A thruster block on a satellite's outer deck gets its hydrazine, at up to 22 bar, through this short connector. With the block's underside as datum, the block has a 6.45 mm socket 8 mm deep, the deck lies from 3 to 18 mm below and has an 18 mm hole, and a titanium tube of 6.35 mm outside and 4.55 mm bore comes up from inside and must be welded on at least 15 mm clear of the deck. Nothing that holds fuel may touch the deck, which can be colder than hydrazine's freezing point of 2 °C; yearly need 105.

The tube can't be welded inside the deck's hole, so the connector carries the joint to where a torch can reach. It ends 40 mm under the block, 22 mm below the deck.

I turn it from titanium grade 2, so that both welds join like metals. The upper end is a 6.35 mm spigot, 6 mm long, with a shoulder that stops against the block. The lower end is a 6.45 mm socket, 6 mm deep, which holds the tube in line during welding. The bore stays at the tube's 4.55 mm, so the flow meets no step between tube and connector.

The body is 8.6 mm across. That leaves 1.1 mm of wall round the socket, close to the tube's own 0.9, and 4.7 mm of free space all round in the deck's hole. Pressure hardly matters: 2.2 × 3.2 / 1.1 is about 6 MPa.

The model, in FreeCAD:

```python
"""Fuel union. Reaches from a thruster block down through the deck, to where the riser can be welded."""

import FreeCAD as App
import Part
from FreeCAD import Vector

FUEL_D = 6.35
FUEL_BORE = 4.55
FUEL_SOCKET = 6.45
UNION_L = 40


def section(points):
    """Half the section of a round piece from (diameter, z)."""
    points = [Vector(d / 2, 0, z) for d, z in points]
    return Part.Face(Part.makePolygon(points + points[:1]))


sketch = section([(FUEL_BORE, 6), (FUEL_D, 6), (FUEL_D, 0), (8.6, 0), (8.6, -UNION_L), (FUEL_SOCKET, -UNION_L), (FUEL_SOCKET, 6 - UNION_L), (FUEL_BORE, 6 - UNION_L)])

piece = sketch.revolve(Vector(0, 0, 0), Vector(0, 0, 1), 360)

result = piece
Part.show(result)
```
